- Protects a robot's cable bundle where it enters and leaves a steel tube.
- Datum: the tube's end. The tube has a 28 mm bore and is 31 mm outside; a groove 30.3 mm across lies 3 to 6 mm from the end.
- The tube stands 7 mm out of a housing that at one end turns against it, so nothing may reach that face.
- The bundle is up to about 25 mm across, greased, and twists by up to half a turn each way as the joint moves.
- It must go on by hand after the tube is fitted, and stay on without glue.
- 600 a year.

Cables that twist over a steel edge wear through, so the mouth has to be smooth and proud of the steel. Acetal slides well and springs enough to snap on. At 600 a year I turn and mill it from bar, as a mould would not pay.

The bush is a cap over the tube's end. Its 27 mm bore stands 0.5 mm inside the steel all round and still passes the 25 mm bundle. The front is 36 mm across and 4 mm thick, with a 2.5 mm radius at the mouth.

Four tongues, each 5 mm wide and evenly spaced, reach 5.5 mm back over the tube, which leaves 1.5 mm to the turning housing. They measure 32.6 mm across their outsides. Near their ends a bead stands 0.35 mm inward and drops into the groove. To pass the tube it opens from 30.3 to 31 mm. A cone at the open end leads it on.

A closed skirt as wide as the front would not go on by hand. It would be a ring 2.5 mm thick that has to stretch by about 2%, and to stretch even the last 2.4 mm of it, from the bead to the open end, takes a push of over 1 kN, where a hand gives 100 to 200 N. The tongues are 0.78 mm thick and bend instead. That strains them by about 4% at the root, which acetal takes, and they snap on at some 30 N; the bead's square shoulder holds them in the groove. A sharp corner at the root could crack, so I bore it with a tool of 0.2 mm nose radius; the chamfer on the tube's end clears what that leaves.

CAD program (OpenSCAD, mm):

```openscad
// Large cable bush. A flared mouth that keeps the harness off the steel; its bead snaps into the cable tube's groove.

$fn = 96;

fit = 0.04;
tube = [28, 32];  // bore, outside
barb = 0.35;
tongue = [5, 0.78];  // width and thickness of the four that snap on

bore = tube[0] - 1;
d = tube[1];
head = (d - 1 + fit) / 2;
width = tongue[0];
thick = tongue[1];
flange = 4;
mouth_r = 2.5;
sink = 1;  // the tongues' roots reach into the flange

module mouth() {
    rotate_extrude()
        polygon(concat(
            [[d / 2 + 2, -flange], [d / 2 + 2, 0], [bore / 2, 0]],
            [for (i = [0 : 24])
                let (a = 180 + 90 * i / 24)
                [bore / 2 + mouth_r + mouth_r * cos(a), -flange + mouth_r + mouth_r * sin(a)]]
        ));
}

module snap_ring() {
    rotate_extrude()
        polygon([
            [head + thick, -sink],
            [head + thick, 5.5],
            [d / 2, 5.5],
            [head - barb, 4],
            [head - barb, 3.1],
            [head, 3.1],
            [head, -sink]
        ]);
}

module tongues() {
    intersection() {
        snap_ring();
        // the gaps between the tongues
        translate([0, 0, -sink - 1])
            linear_extrude(sink + 7) {
                square([d + 4, width], center = true);
                square([width, d + 4], center = true);
            }
    }
}

union() {
    mouth();
    tongues();
}
```
